The slowest intermediate gear of a robot vacuum's wheel drive has to pass 0.17 N m at peak, half that in steady running, at about 260 rpm. Two acetal gears mesh with it, both module 0.7 and each 16.8 mm from its axis on opposite sides: a 12-tooth pinion at z = 2.2 to 7.8, which drives it at 12:36, and a 36-tooth wheel at z = 7.8 to 12.8, which it drives at 12:36. Round that wheel's axis a steel collar 6.2 mm across fills the lower plane. The gear turns on a fixed 2 mm steel pin, greased, between faces at z = 2.0 and 13.0 and side walls at least 13.5 mm from its axis. Teeth are at 20 degrees, with pinions shifted +0.3 module and wheels -0.3. The yearly need is 40,000.

The small pinion decides this part. At peak, 0.17 N m on a 4.2 mm pitch radius is 40 N. Over 5 mm of face that makes roughly 38 MPa at the tooth root, and half of it in steady running. With module 0.5 and the same tooth count it would be twice as much, about 74 MPa, above the strength of moist nylon. Sharp corners at the tooth roots could double the 38 MPa locally, which is too much as well. So the roots of both sets of teeth have a radius of 0.2 mm, which ends below the flanks that the mates touch. With it the local rise is about 1.5 times, to some 57 MPa at peak and half of it in steady running. That peak is still above the 45 MPa or so at which moist nylon yields, though only in the skin of the root. Tooth strength at peak load and wear over life are still to be tested.

PA6 is tough under shocks and runs well against the acetal mates. The wheel is 26.2 mm across, which leaves 0.4 mm to the side walls at their tightest and 0.6 mm to the steel collar. It is moulded in one piece with the pinion, so the torque crosses no joint. Its web is thinned to 2.2 mm between hub and rim to limit warping. The 2.2 mm bore bears on the pin over 10.3 mm of length.

CAD program (CadQuery, mm):

```python
"""Third gear."""

import math
import cadquery as cq

LEAD_IN = 0.3
WHEEL_STAGES = [(0.5, 14, 32), (0.6, 12, 36), (0.7, 12, 36), (0.7, 12, 36)]  # module, pinion, wheel
SHIFT = 0.3
BACKLASH = 0.12
ROOT_R = 0.2  # in the corners between the teeth, against notch stress
GEAR_PIN_D = 2.0
PIN_RUN_D = GEAR_PIN_D + 0.2
GEAR_Z = (2.2, 7.0, 7.8, 12.8)  # the two planes of teeth


def sin(a):
    return math.sin(math.radians(a))


def cos(a):
    return math.cos(math.radians(a))


def tan(a):
    return math.tan(math.radians(a))


def polar(r, a):
    return r * cos(a), r * sin(a)


def bore(d, mouth, end):
    """A hole with a lead-in at its mouth."""
    way = math.copysign(LEAD_IN, end - mouth)
    points = [(0, mouth - way), (d / 2 + 2 * LEAD_IN, mouth - way), (d / 2, mouth + way), (d / 2, end), (0, end)]
    return cq.Workplane("XZ").polyline(points).close().revolve(360, (0, 0), (0, 1))


def teeth(module, count, z0, z1, shift, phase=0.0):
    """Involute teeth of 20 degrees with rounded roots; at phase 0 a tooth points along +x."""
    pitch = module * count / 2
    base, root, tip = pitch * cos(20), pitch - module * (1.25 - shift), pitch + module * (1 + shift)
    thick = module * (math.pi / 2 + 2 * shift * tan(20)) - BACKLASH / 2
    start = max(base, root)

    def inv(a):
        return math.tan(a) - a

    def half(r):
        return math.degrees(thick / (2 * pitch) + inv(math.radians(20)) - inv(math.acos(min(base / r, 1))))

    profile = cq.Workplane("XY", origin=(0, 0, z0))
    for k in range(count):
        middle = 360 / count * (k + phase)

        def at(r, side):
            return polar(r, middle + side * half(r))

        profile = profile.lineTo(*at(root, -1)) if k else profile.moveTo(*at(root, -1))
        if start > root:
            profile = profile.lineTo(*at(start, -1))
        profile = (
            profile.threePointArc(at((start + tip) / 2, -1), at(tip, -1))
            .lineTo(*at(tip, 1))
            .threePointArc(at((start + tip) / 2, 1), at(start, 1))
        )
        if start > root:
            profile = profile.lineTo(*at(root, 1))

    return (
        profile.close()
        .extrude(z1 - z0)
        .edges("|Z")
        .filter(lambda e: math.hypot(e.Center().x, e.Center().y) < root + 0.01)
        .fillet(ROOT_R)
    )


def pinion_teeth(stage, z0, z1):
    return teeth(stage[0], stage[1], z0, z1, SHIFT)


def wheel_disc(stage, z0, z1, hub_r=3.2, shift=-SHIFT, phase=0.5):
    """A toothed wheel whose web is thinned from both faces."""
    module, _, count = stage
    rim, web = module * (count / 2 - 1.6) - 1.3, (z1 - z0 - 2.2) / 2
    disc = teeth(module, count, z0, z1, shift, phase)
    if rim - hub_r > 1.2:
        for z in (z0, z1):
            disc = disc.cut(cq.Workplane("XY", origin=(0, 0, z)).circle(rim).circle(hub_r).extrude(web, both=True))
    return disc


def double_gear(driven, driving):
    """A wheel and the next stage's pinion in one, running on a pin."""
    a, b, _, d = GEAR_Z
    hub_r = driving[0] * (driving[1] / 2 + 1 + SHIFT) + 0.2
    return (
        wheel_disc(driven, a, b, hub_r)
        .union(pinion_teeth(driving, b, d))
        .cut(bore(PIN_RUN_D, a, d + 1))
    )


result = double_gear(*WHEEL_STAGES[2:4])
```
